Two lens barrels in an optical module lie half in the housing's bulkhead, and this piece holds them from below, completes the floor of the two plug bays in front of them and closes the shield there. With y rearward from the cage stop and z up from the body's underside, the barrels' axes are at x ±3.125, z 4.55; each has a 2.9 snout and a 3.8 flange from y 5.1 to 5.7, and is pushed rearward by its fibre plug. The housing leaves an opening 11.0 wide from y 0.2, with a bulkhead that ends at y 6.5 and a 1.3 peg pointing down at y 2.3; the bays' floor is at z 2.2. A lid below clears z 1.25 at the front and 1.65 from y 5.2, and its conductive rubber bead presses upward at y 5.8, z 1.75. A conductive rubber gasket, in place before this piece goes in, presses forward at y 6.5 on the rear of the bulkhead and of this piece, and covers the slits between them. The yearly need is 200,000.

Since it closes a shield and takes the plugs' push, it is metal. Zinc die casting gives the half-round seats without machining, and copper and nickel plating keeps the contact good.

It is an L in side view. A plate 0.85 thick, with its top at z 2.2, forms the bays' floor. Behind it a wall from y 4.4 to 6.5 rises to the barrels' axis, where it meets the housing. Each seat has a 2.95 bore and a flange groove 0.7 wide, 0.1 more than the flange, with a sloping lead-in so that the barrels find it. The groove's rear face, at y 5.7, takes the push.

The underside steps up to z 1.75 over the bead, which then lifts the piece against the housing, so it needs no screw. A 1.4 hole drops over the peg with 0.1 of play. The sides are 10.8 apart, lightly drafted, and clear the opening. The gasket behind closes the slits that this leaves, and a 0.15 chamfer on the wall's top rear edge leads the piece past it.

CAD program (CadQuery, mm):

```python
"""Optics retainer."""

import math

import cadquery as cq

SEAM_Z = 1.75
PORT_PITCH = 6.25
AXIS_Z = 4.55
PORT_X = (-PORT_PITCH / 2, PORT_PITCH / 2)  # transmit, receive
BAY_END = 4.3
FLOOR_END = 0.2
SNOUT_D = 2.9
FLANGE_D, FLANGE_Y, SEAT_PLAY, BARREL_PLAY, SEAT_LEAD = 3.8, (5.1, 5.7), 0.1, 0.05, (0.15, 0.4)
BULKHEAD_END = 6.5
RETAINER_W = 10.8
RETAINER_Z = (1.35, 2.2)
RETAINER_STEP_Y = (4.7, 5.1)
PEG_Y, PEG_D, PEG_PLAY = 2.3, 1.3, 0.1
DRAFT = 1.5


def lean(z):
    """How far a drafted wall stands out at z; the draft starts at the barrels' axis."""
    return (AXIS_Z - z) * math.tan(math.radians(DRAFT / 2))


def barrel_seat():
    """The room for a barrel's snout and flange, about the barrel's axis; the flange's groove has a lead-in."""
    front, rear, (lead, deep) = FLANGE_Y[0] - SEAT_PLAY, FLANGE_Y[1], SEAT_LEAD
    snout = (
        cq.Workplane("XZ", origin=(0, BULKHEAD_END + 1, 0))
        .circle((SNOUT_D + BARREL_PLAY) / 2)
        .extrude(BULKHEAD_END + 1 - (BAY_END - 1))
    )
    flange = cq.Workplane("XZ", origin=(0, rear, 0)).circle((FLANGE_D + SEAT_PLAY) / 2).extrude(rear - front)
    groove = (
        cq.Workplane("YZ")
        .polyline([(front - lead, 0), (front, -deep), (rear, -deep), (rear + lead, 0), (rear, deep), (front, deep)])
        .close()
        .extrude((FLANGE_D + 2 * SEAT_PLAY) / 2, both=True)
    )
    return snout.union(flange).union(groove)


# The floor of both bays under the barrels, and the lower half of their seats; the lid's rubber bead presses it up against the housing
front, wall, (low, top) = FLOOR_END + SEAT_PLAY, BAY_END + SEAT_PLAY, RETAINER_Z
profile = [
    (front - lean(low), low),
    (RETAINER_STEP_Y[0], low),
    (RETAINER_STEP_Y[1], SEAM_Z),
    (BULKHEAD_END + lean(SEAM_Z), SEAM_Z),
    (BULKHEAD_END, AXIS_Z),
    (wall, AXIS_Z),
    (wall - lean(top), top),
    (front - lean(top), top),
]
half = RETAINER_W / 2
drafted_width = (
    cq.Workplane("XZ")
    .polyline([(-half - lean(low), low), (half + lean(low), low), (half, AXIS_Z), (-half, AXIS_Z)])
    .close()
    .extrude(-(BULKHEAD_END + 1))
)
part = (
    cq.Workplane("YZ")
    .polyline(profile)
    .close()
    .extrude(half + 1, both=True)
    .intersect(drafted_width)
    .faces(">Z")
    .edges(">Y")
    .chamfer(SEAT_LEAD[0])
)

for x in PORT_X:
    part = part.cut(barrel_seat().translate((x, 0, AXIS_Z)))

peg_hole = (
    cq.Workplane("XY", origin=(0, PEG_Y, low))
    .circle((PEG_D + PEG_PLAY) / 2)
    .extrude(top - low, taper=-DRAFT)
)

result = part.cut(peg_hole)
```
